A relay's square front frame is pulled against a painted steel door and must keep dust and splashed water out of the cut-out.
- The seal sits in a groove in the frame's back: 106.2 mm square inside, 112.6 mm outside, 2.2 mm deep, with corner radii of 2.8 and 6 mm. The groove's floor is cored out along its outer 1 mm, but for a few narrow webs. Adhesive on the seal's back holds it in the groove.
- The frame's rim, level with the groove's mouth, should be able to land on the door. The seal should then be squeezed by 25 to 40%.
- The door's cut-out is 103 mm square. The frame may sit up to 1 mm too high or too low in it, and 0.2 mm to either side.
- Only 55 to 80 N is available to close the whole seal.
- Air up to 55 °C, for years, with the seal left squeezed.
- 20,000 a year.

With only 55 N spread over some 430 mm of seal, 0.13 N/mm, solid rubber is too stiff. Closed-cell foam yields at that load and does not soak up water.

The groove is 2.2 mm deep, so a height of 3.2 mm leaves 1 mm proud: 1 / 3.2 = 31%, inside the range asked for. The section is 3.1 mm wide, 0.05 mm clear of each wall at the groove's mouth, and its corners are concentric with the groove's. One ring has no joint to leak.

The two edges towards the door have 1.3 mm radii. The nose therefore starts on a narrow band and needs less force at first. That band is 0.5 mm wide and ends 1.8 mm from the ring's inner side; the floor is solid for 2.1 mm, so the band is backed all the way across. With the rim on the door the contact has grown to about 3 mm, and its outer 1 mm lies over the coring, where the foam can give way between the webs. The 31% can be counted on only over the inner 2 mm or so, which runs all round without a break. Die cutting from sheet would leave square edges and waste the middle, so the ring is moulded, with the parting line at its flat back, where flash cannot cross the sealing face.

With the frame 1 mm too high or too low, its sides still lie 0.65 mm outside the cut-out, and its corners about 0.2 mm. Whether 55 N closes it fully is to be tested.

The part in OpenSCAD (millimetres):

```openscad
// Gasket.

$fn = 96;

GROOVE_IN = 106.2;
GROOVE_OUT = 112.6;
GROOVE_R = 6;
GASKET_W = 3.1;
GASKET_H = 3.2;  // closed-cell foam, squeezed by a third when the rim lands on the panel
FILLET_R = 1.3;
eps = 0.01;

// Cross-section of the gasket, x measured from the corner's centre.
module profile(inner_r, outer_r) {
    hull() {
        for (x = [inner_r + FILLET_R, outer_r - FILLET_R])
            translate([x, FILLET_R]) circle(r = FILLET_R);
        translate([inner_r, FILLET_R])
            square([outer_r - inner_r, GASKET_H - FILLET_R]);
    }
}

// A square ring whose corners are concentric with the gasket groove's.
module band(inner, outer) {
    inner_r = GROOVE_R + (inner - GROOVE_OUT) / 2;
    outer_r = GROOVE_R + (outer - GROOVE_OUT) / 2;
    centre = outer / 2 - outer_r;

    for (a = [0, 90, 180, 270])
        rotate([0, 0, a]) {
            translate([centre, centre, 0])
                rotate_extrude(angle = 90)
                    profile(inner_r, outer_r);
            // the straight side runs slightly into both corners
            translate([centre, 0, 0])
                rotate([90, 0, 0])
                    linear_extrude(height = 2 * (centre + eps), center = true)
                        profile(inner_r, outer_r);
        }
}

band(GROOVE_IN + 0.1, GROOVE_IN + 0.1 + 2 * GASKET_W);
```
